A drone's arm folds sideways by 110 degrees. This is the hub-side half of the hinge. The datum is the plane where the halves meet, on the arm's axis.

- A 30 mm tube is bonded in from behind, its end 12 mm from the datum, and secured by two M3 screws.
- The hinge pin is 4 x 22 mm, upright, in the datum plane and 14 mm beside the axis. It is fixed in this half. The other half's ear is 12 mm wide.
- A locking sleeve, 40.1 mm in bore, slides over the joint. Its 36.4 mm lip, 13 to 18 mm behind the datum, pulls this half forwards. Unlocked, it slides back 32 mm and must stop there.
- A 34 x 1.5 mm O-ring seals and drags under the lip.
- Two 4 mm leads and one 2.4 mm lead pass through.
- Locked, it carries 37 N m upwards. Unlocked, the pin carries 23 N m.
- 1,200 a year, outdoors.

Almost every working surface is round and must share one axis, so I turn the part from bar, then mill the ears and ream and tap the holes in a jig. The unlocked load sets the material. Across ears 17 mm apart, 23 N m makes 1.35 kN on each. The metal beside the pin is about 18 mm², so it sees some 75 MPa before any local peak. 7075-T6 leaves a good margin.

The front land is 40 mm in diameter and ends in a shoulder 13 mm back, where the sleeve's lip pulls. The ears are trimmed to the same diameter so that the sleeve slides over them. Beside them the face steps back 8.6 mm, which makes room for the 110 degree fold.

The O-ring groove has a 34 mm floor and squeezes the cord by 20%. The tube's screws sit 52.85 mm back, where their heads also stop the sleeve. A 19 mm bore passes the leads.

The part in build123d (millimetres):

```python
"""Fold fork. z = 0 is the plane where the halves meet, and z runs outward along the arm; the upright pin lies along x."""

import math
from collections import namedtuple
from build123d import *

def tan(degrees):
    return math.tan(math.radians(degrees))


PITCH = {3: 0.5, 4: 0.7, 5: 0.8, 8: 1}
Drill = namedtuple("Drill", "at along d depth tap blind ream sink", defaults=(False, False, False, 0))
X = Vector(1, 0, 0)
UP = (Align.CENTER, Align.CENTER, Align.MIN)
FOLD_PIN_Y = 14
FOLD_PIN_D = 4
FOLD_ANGLE = 110
FOLD_D, FOLD_BARREL, FOLD_SEAT, FOLD_WAY, FOLD_FLOOR = 40, 36.2, 30.1, 19, 12
FOLD_COLLAR = 13
FOLD_LENGTH = 58
FOLD_STEP = (FOLD_D / 2 - FOLD_PIN_Y) / tan(90 - FOLD_ANGLE / 2)  # the steps meet when the arm is folded
EAR_R, EAR_SPAN, TONGUE_W, EAR_PLAY = 4, 22, 12, 0.1  # the ears and the pin alone carry an unlocked arm
FOLD_FACE_Y = 6.5
SLEEVE_BACK = 18
SLEEVE_TRAVEL = 32
RING_BORE = 34
RING_GROOVE = 2
RING_Z = -15.5
FOLD_SCREW_X = SLEEVE_BACK + SLEEVE_TRAVEL + 2.85  # its head stops the sleeve


def section(points):
    """Half the section of a round piece, from (radius, height) points."""
    with BuildSketch(Plane.XZ) as half:
        Polygon(*points, align=None)
    return half.sketch


def drill(holes):
    """Cuts holes in the piece being built. A tapped one has its major diameter; if blind, its core runs three pitches deeper."""
    for hole in holes:
        r = hole.d / 2
        points = [(0, -1), (r, -1), (r, hole.depth), (0, hole.depth)]
        if hole.blind:
            core, end = (r - PITCH[hole.d] / 2, hole.depth + 3 * PITCH[hole.d]) if hole.tap else (r, hole.depth)
            points[3:] = [(core, hole.depth), (core, end)][:2 * hole.tap] + [(0, end + core * tan(31))]
        if hole.sink:
            points[1:2] = [(hole.sink / 2 + 1, -1), (r, hole.sink / 2 - r)]
        with BuildPart() as cutter:
            revolve(section(points), Axis.Z)
        add(Plane(hole.at, z_dir=hole.along) * cutter.part, mode=Mode.SUBTRACT)


def rod(at, along, d, length, mode=Mode.ADD):
    with Locations(Plane(at, z_dir=along)):
        Cylinder(d / 2, length, align=UP, mode=mode)


def block(xs, ys, zs, mode=Mode.ADD):
    with Locations((min(xs), min(ys), min(zs))):
        Box(abs(xs[1] - xs[0]), abs(ys[1] - ys[0]), abs(zs[1] - zs[0]), align=Align.MIN, mode=mode)


FOLD_INSIDE = [(FOLD_SEAT / 2 + 0.5, -FOLD_LENGTH), (FOLD_SEAT / 2, -FOLD_LENGTH + 0.5), (FOLD_SEAT / 2, -FOLD_FLOOR), (FOLD_WAY / 2, -FOLD_FLOOR),
               (FOLD_WAY / 2, EAR_R)]
FOLD_TAIL = [(FOLD_BARREL / 2, -FOLD_LENGTH + 0.6), (FOLD_BARREL / 2 - 0.6, -FOLD_LENGTH)]
FORK_OUTSIDE = [(FOLD_D / 2, EAR_R), (FOLD_D / 2, 0.3 - FOLD_COLLAR), (FOLD_D / 2 - 0.3, -FOLD_COLLAR), (FOLD_BARREL / 2, -FOLD_COLLAR), *FOLD_TAIL]
RING_SEAT = (RING_Z - RING_GROOVE / 2, RING_Z + RING_GROOVE / 2)
FORK_EARS = [(side * (TONGUE_W / 2 + EAR_PLAY), side * EAR_SPAN / 2) for side in (1, -1)]


def fold_holes(pin, span):
    return [Drill((span / 2, FOLD_PIN_Y, 0), -X, pin, span + 1, ream=True)] + [Drill((side * FOLD_BARREL / 2, 0, -FOLD_SCREW_X), X * -side, 3, 4, tap=True)
                                                                               for side in (1, -1)]


FORK_HOLES = fold_holes(FOLD_PIN_D - 0.02, EAR_SPAN)


def fold_socket(outside, ears, holes):
    with BuildPart() as socket:
        blank = revolve(section(outside + FOLD_INSIDE), Axis.Z)
        block((-FOLD_D, FOLD_D), (-FOLD_D, FOLD_D), (0, EAR_R), Mode.SUBTRACT)
        block((-FOLD_D, FOLD_D), (FOLD_FACE_Y, FOLD_D), (-FOLD_STEP, 0), Mode.SUBTRACT)
        for ear in ears:
            block(ear, (FOLD_PIN_Y - EAR_R, FOLD_PIN_Y + EAR_R), (-FOLD_STEP, 0))
            rod((min(ear), FOLD_PIN_Y, 0), X, 2 * EAR_R, abs(ear[1] - ear[0]))
        add(blank, mode=Mode.INTERSECT)  # the ears' corners keep the turned face, so that the sleeve slides over them
        drill(holes)
    return socket.part


groove = [(FOLD_BARREL / 2, RING_SEAT[1]), (RING_BORE / 2, RING_SEAT[1]), (RING_BORE / 2, RING_SEAT[0]), (FOLD_BARREL / 2, RING_SEAT[0])]

result = fold_socket(FORK_OUTSIDE[:4] + groove + FOLD_TAIL, FORK_EARS, FORK_HOLES)
```
